Background: a platform driven by a small eccentric shakes its machine unless a rotating mass opposes it. This part is that mass. It turns with the eccentric at up to 3,000 rpm.

Datum: motor axis, at the top of the chassis plate.

- Required unbalance: 5,000 g mm, opposite the eccentric's pin, with its middle 6 mm above the plate.
- It sits on a hub of 21.97 mm, under a 24 mm flange whose lower face is at +11.
- An M5 set screw in the hub, at +6 on the pin's side, sticks out to 16.5 mm from the axis and is to serve as a key.
- The carrier above starts at +14. Three crank posts of 15 mm stand 56 mm from the axis. Keep at least 1 mm from everything that doesn't turn with it.
- Yearly need: 3,000.

The room is flat and wide, so a half disc of steel plate gives the most unbalance. The posts begin 56 - 7.5 = 48.5 mm out; a radius of 46.5 mm leaves 2 mm. With the middle at +6, a thickness of 10 mm fills +1 to +11, which keeps 1 mm over the plate and meets the flange.

A round eye of 17 mm radius surrounds the hub. The unbalance is 2/3 x (46.5³ - 17³) x 10 x 0.00785 = 5,005 g mm, as asked. The eye keeps 6 mm of steel round the 22 mm bore.

One thickness throughout means the outline is simply laser-cut from S235. The bore is then reamed for the hub, where retaining compound holds it. A 5.3 mm cross hole through the eye, opposite the mass, lets the set screw pass and fixes the angle. Zinc plating keeps off rust.

CAD program (build123d, mm):

```python
"""Counterweight. Balances the platform with a block of 0.5 kg, and a smaller weight that turns under the motor, on the pin's side.
The origin lies on the motor axis at the weight's underside, 1 mm above the chassis plate; the eccentric's pin is towards -y."""

from build123d import *

WEIGHT_R, WEIGHT_T, EYE_R, EYE_D, SET_HOLE = 46.5, 10, 17, 22, 5.3  # 5000 g mm, opposite the throw
UP = (Align.CENTER, Align.CENTER, Align.MIN)


def weight_outline(radius, eye):
    """Half a disc towards +y, on a round eye."""
    with BuildSketch() as sketch:
        Circle(radius)
        split(bisect_by=Plane.XZ, keep=Keep.BOTTOM)
        Circle(eye)
        fillet(sketch.vertices().filter_by_position(Axis.Y, -0.1, 0.1), 3)
    return sketch.sketch


with BuildPart() as weight:
    extrude(weight_outline(WEIGHT_R, EYE_R), amount=WEIGHT_T)
    Hole(EYE_D / 2)
    with Locations(Location((0, 0, WEIGHT_T / 2), (90, 0, 0))):
        Cylinder(SET_HOLE / 2, EYE_R + 1, align=UP, mode=Mode.SUBTRACT)

result = weight.part
```
